Six steel T-nut flanges sit on the inside of a child's foot shell, right beside the heel and ankle. Cover them so that the child never feels them.

Each flange is 11 mm across and 1 mm thick. Taking the rear lower one as datum, the others follow at 31 and 62 mm forward, with a second row 12 mm higher. The wall is flat there. The insole's top is about 11 mm below the lower row, and the shell's rim about 9 mm above the upper row; the cover may rise a little over the rim.

A 25 kg child walks in it, in a warm, damp shoe. Left and right feet both need one, twenty a year in all.

The flanges call for one soft, unbroken sheet, since holes or joints would let an edge through. I cut it by laser from 4 mm closed-cell EVA foam, which doesn't soak up sweat. At twenty a year a cutting die isn't worth making.

It is cemented to the flanges. With a flange 1 mm thick, 3 mm of foam is left over the steel. The outline reaches 6 mm past every flange, which gives 62 + 11 + 12 = 85 mm by 12 + 11 + 12 = 35 mm. Its lower edge then meets the insole, and its upper edge stands about 2.5 mm over the shell's rim and softens that too. The corners have a radius of 10.5 mm, so that a sock doesn't lift them. Both faces are alike, so one shape serves either foot.

The model, in FreeCAD:

```python
"""Heel pad. x runs forward and y up; the rear lower flange is at (-13, -6), and z = 0 lies midway through the foam."""

import FreeCAD as App
import Part
from FreeCAD import Vector

PAIR = 12  # between the lower and the upper row of flanges
NUT_FLANGE = 11
SIDE_PAD_T, SIDE_PAD_RIM = 4, 6  # stuck on the T-nuts' flanges
STIRRUP_ROWS = (-13, 18, 49)
STIRRUP_SCREWS = [(x, up * PAIR / 2) for x in STIRRUP_ROWS for up in (1, -1)]
SIDE_PAD_REACH = NUT_FLANGE / 2 + SIDE_PAD_RIM

(xs, ys), reach = zip(*STIRRUP_SCREWS), SIDE_PAD_REACH

foam = Part.makeBox(
    max(xs) - min(xs) + 2 * reach,
    max(ys) - min(ys) + 2 * reach,
    SIDE_PAD_T,
    Vector(min(xs) - reach, min(ys) - reach, -SIDE_PAD_T / 2),
)
corners = [e for e in foam.Edges if e.BoundBox.ZLength > SIDE_PAD_T / 2]
foam = foam.makeFillet(reach - 1, corners)

result = foam
Part.show(result)
```
